We need the piece that carries both jaws on top of a gripper's cylinder housing. Take z = 0 at the housing's top face, on the centre line, x across.

The housing offers a tongue, 40 mm long in x and 15.92 mm across its flats, with a 21.92 mm round pilot at its middle and R6.5 blends in the corners between them, down to a shoulder at z −11.15. Four 3 × 10 mm pins (m6) at x ±16, z −5.5 join the two. The jaws are 5.5 mm thick and swing 90° outward on 4 × 26 mm pins (m6) at x ±13.5, z 7; their roots reach 12.5 mm from the pivot.

Between them a fork, 21.94 mm round and 10 mm wide, rises to z 18.9. It pushes sideways with 299 N when up. When down it pushes with 211 N, and only 5.8 mm of its bearing height, 3.7 mm wide in all, stands above z 0.

Each jaw may bring 4 N m sideways. Stay inside 45 × 30 mm and below z 25, where workpieces pass. Dusty halls; 5,000 a year.

The piece has to centre on the housing, guide the fork and hold the jaws square. One 22 mm bore does the first two jobs, so the fork runs true to the pilot without a second alignment. It stops 2 mm under the top, which leaves 1.6 mm above the raised fork and shields it from falling dust.

The fork's mean pressure is highest when it is down: 211 / (5.8 × 3.7) = 9.8 MPa. Hard-anodised 6061-T6 takes that with grease. The coat also faces the 5.56 mm jaw slots, whose walls take the sideways moment.

The block is 40 × 26 mm and is milled from flat bar. Jaw slots and pin holes come from one set-up, so the pivots stay square to the slots. Each pivot pin has about 10 mm of metal on both sides of the jaw. Pin holes are 0.015 mm under nominal for a press fit. The cheeks over the housing's flats are 5 mm thick, and the top shoulders are rounded to R7.

The part in FreeCAD (millimetres):

```python
"""Head. z = 0 is the lower edge of the cheeks, 11 mm below the housing's top face.

SEAM_Z, BODY_H, HEAD_PIN_Z, HEAD_TOP and PIVOT_Z count from the housing's base, 59 mm below that face.
"""

import math

import FreeCAD as App
import Part
from FreeCAD import Vector

EDGE = 0.3
PRESS = 0.015
PIVOT_D = 4
PIN_D = 3
WIDTH = 40
DEPTH = 26
SEAM_Z = 48
BODY_H = 59
CHEEK_GAP = 16
HEAD_BORE, TONGUE_BLEND = 22, 6.5  # one bore centres the head on the tongue's round pilot and guides the fork
CROSS_X = 16
HEAD_PIN_Z = 53.5
HEAD_TOP, SHOULDER_R = 81.5, 7
HEAD_H = HEAD_TOP - SEAM_Z
PIVOT_X, PIVOT_Z, PIN_MOUTH = 13.5, 66, 0.5
JAW_SLOT_X = 10
DIMPLE_X, DIMPLE_D = -9.5, 1
ROOF = 2
JAW_T = 5.5
JAW_SLOT_W = JAW_T + 0.06


def countersink(d, mouth, at, normal):
    r = d / 2 + mouth
    return Part.makeCone(r, 0, r, at, normal * -1)


def flared(start, mouth, width):
    """The corners of a slot along x, whose walls open at 45 degrees just before its mouth."""
    wall = [(start, -width / 2), (mouth - EDGE, -width / 2), (mouth + 1, -width / 2 - EDGE - 1)]
    return wall + [(x, -y) for x, y in reversed(wall)]


def tongue_outline(length=WIDTH + 2):
    """Two flats that clock the head, blended into the round pilot that centres it."""
    x, y, r = length / 2, CHEEK_GAP / 2, HEAD_BORE / 2
    blend_y = y + TONGUE_BLEND
    blend_x = math.sqrt((r + TONGUE_BLEND) ** 2 - blend_y ** 2)
    centre = Vector(blend_x, blend_y, 0)
    on_flat = Vector(blend_x, y, 0)
    on_pilot = centre * (r / (r + TONGUE_BLEND))
    middle = centre + ((on_flat + on_pilot) * 0.5 - centre).normalize() * TONGUE_BLEND

    def opposite(p):
        return Vector(-p.x, p.y, 0)

    side = [
        Part.LineSegment(Vector(x, y, 0), on_flat).toShape(),
        Part.Arc(on_flat, middle, on_pilot).toShape(),
        Part.Arc(on_pilot, Vector(0, r, 0), opposite(on_pilot)).toShape(),
        Part.Arc(opposite(on_pilot), opposite(middle), opposite(on_flat)).toShape(),
        Part.LineSegment(opposite(on_flat), Vector(-x, y, 0)).toShape(),
    ]
    other_side = [e.rotated(Vector(0, 0, 0), Vector(0, 0, 1), 180) for e in side]
    ends = [
        Part.LineSegment(Vector(-x, y, 0), Vector(-x, -y, 0)).toShape(),
        Part.LineSegment(Vector(x, -y, 0), Vector(x, y, 0)).toShape(),
    ]
    return Part.Face(Part.Wire(side + ends[:1] + other_side + ends[1:]))


def head_outline(y):
    x, r = WIDTH / 2, SHOULDER_R
    k = r * (1 - math.sqrt(0.5))
    lower_left, lower_right = Vector(-x, y, 0), Vector(x, y, 0)
    right, top_right = Vector(x, y, HEAD_H - r), Vector(x - r, y, HEAD_H)
    left, top_left = Vector(-x, y, HEAD_H - r), Vector(-x + r, y, HEAD_H)
    outline = [
        Part.LineSegment(lower_left, lower_right),
        Part.LineSegment(lower_right, right),
        Part.Arc(right, Vector(x - k, y, HEAD_H - k), top_right),
        Part.LineSegment(top_right, top_left),
        Part.Arc(top_left, Vector(-x + k, y, HEAD_H - k), left),
        Part.LineSegment(left, lower_left),
    ]
    return Part.Face(Part.Wire([c.toShape() for c in outline]))


holes = [(PIVOT_D - PRESS, PIVOT_X, PIVOT_Z - SEAM_Z), (PIN_D - PRESS, CROSS_X, HEAD_PIN_Z - SEAM_Z)]

head = head_outline(-DEPTH / 2).extrude(Vector(0, DEPTH, 0))
rims = [
    e for e in head.Edges
    if abs(abs(e.CenterOfMass.y) - DEPTH / 2) < 1e-3 and e.CenterOfMass.z > 0.1
]
head = head.makeChamfer(EDGE, rims)

# gap between the cheeks, whose floor is the seat, and the bore for pilot and fork
head = head.cut(tongue_outline().extrude(Vector(0, 0, BODY_H - SEAM_Z)))
head = head.cut(Part.makeCylinder(HEAD_BORE / 2, HEAD_H - ROOF))
head = head.cut(countersink(HEAD_BORE, EDGE, Vector(0, 0, 0), Vector(0, 0, -1)))

# slots for the jaws, with a lead-in at each narrow face
corners = [Vector(x, y, 0) for x, y in flared(JAW_SLOT_X, WIDTH / 2, JAW_SLOT_W)]
slot = Part.Face(Part.makePolygon(corners + corners[:1])).extrude(Vector(0, 0, HEAD_H))
head = head.cut(slot)
head = head.cut(slot.rotated(Vector(0, 0, 0), Vector(0, 0, 1), 180))

# pivot and head pin holes
for d, x, z in holes:
    for u in (-x, x):
        head = head.cut(Part.makeCylinder(d / 2, 2 * DEPTH, Vector(u, -DEPTH, z), Vector(0, 1, 0)))
        for side in (-1, 1):
            head = head.cut(countersink(d, PIN_MOUTH, Vector(u, side * DEPTH / 2, z), Vector(0, side, 0)))
head = head.cut(countersink(DIMPLE_D, 0, Vector(DIMPLE_X, -DEPTH / 2, PIVOT_Z - SEAM_Z), Vector(0, -1, 0)))

result = head.removeSplitter()
Part.show(result)
```
